The recording camera of a racing quadcopter sits on a tray that floats on rubber. 3,000 trays a year are needed. The datum is the middle of the four rubber mounts, x toward the nose.

- Mounts: at (±14, ±11). Each has a groove 6 mm across and 1.5 mm wide between 8 mm flanges, and is pulled through from below.
- Camera: up to 100 g with its fittings, of any common make. The owner holds it with straps or ties up to 12 mm wide, further forward or further back.
- Load: 2.1 N at full climb.
- Room: the battery's front face is at x = -24.5, and the plate below ends at x = 38.5. The tray may move a little on its mounts and must not knock the battery.
- Dry outdoor use; as light as is practical.

The groove in the mounts asks for a plate 1.5 mm thick with 6 mm holes. I rout it from phenolic laminate, which needs no tooling. The mounts' upper flanges stand above it, so the camera needs a pad.

It runs from x = -20.5 to 37.5 and is 36 mm wide. That leaves 4 mm to the battery for movement on the rubber and keeps the nose within the plate below.

Cameras differ, so there are no screw holes for one make. Two pairs of slots, 14 mm long and 2.4 mm wide, lie at y = ±11: one pair between the mounts, one 26.5 mm further forward. A 12 mm strap passes either pair. The rear pair puts the load between the four mounts, which is the better place for a heavy camera.

Two windows 9 mm wide take mass out of the middle, where 2.1 N needs little material.

The model, in CadQuery:

```python
"""Camera tray."""

import cadquery as cq

PLATE_T = 1.5
CORNER_R = 3
WINDOW_R = 1.5
QUADRANTS = [(1, 1), (-1, -1), (1, -1), (-1, 1)]
SLOT_W = 2.4
DAMPER_PITCH = (28, 22)
DAMPER_NECK = 6
TRAY_OUTLINE = [(37.5, 0), (34.5, 18), (-20.5, 18)]
TRAY_WINDOWS = [(-1, 28, 9), (25.5, 14, 9)]


def both_sides(half):
    """A whole outline from its half at +y."""
    return half + [(x, -y) for x, y in reversed(half) if y]


def four(x, y):
    return [(i * x, j * y) for i, j in QUADRANTS]


DAMPER_HOLES = four(DAMPER_PITCH[0] / 2, DAMPER_PITCH[1] / 2)

tray = (
    cq.Workplane("XY")
    .polyline(both_sides(TRAY_OUTLINE))
    .close()
    .extrude(PLATE_T)
    .edges("|Z")
    .fillet(CORNER_R)
)

for x, length, width in TRAY_WINDOWS:
    window = (
        cq.Workplane("XY")
        .center(x, 0)
        .rect(length, width)
        .extrude(PLATE_T)
        .edges("|Z")
        .fillet(WINDOW_R)
    )
    slots = (
        cq.Workplane("XY")
        .pushPoints([(x, -DAMPER_PITCH[1] / 2), (x, DAMPER_PITCH[1] / 2)])
        .slot2D(DAMPER_PITCH[0] / 2, SLOT_W)
        .extrude(PLATE_T)
    )
    tray = tray.cut(window).cut(slots)

dampers = (
    cq.Workplane("XY")
    .pushPoints(DAMPER_HOLES)
    .circle(DAMPER_NECK / 2)
    .extrude(PLATE_T)
)

result = tray.cut(dampers)
```
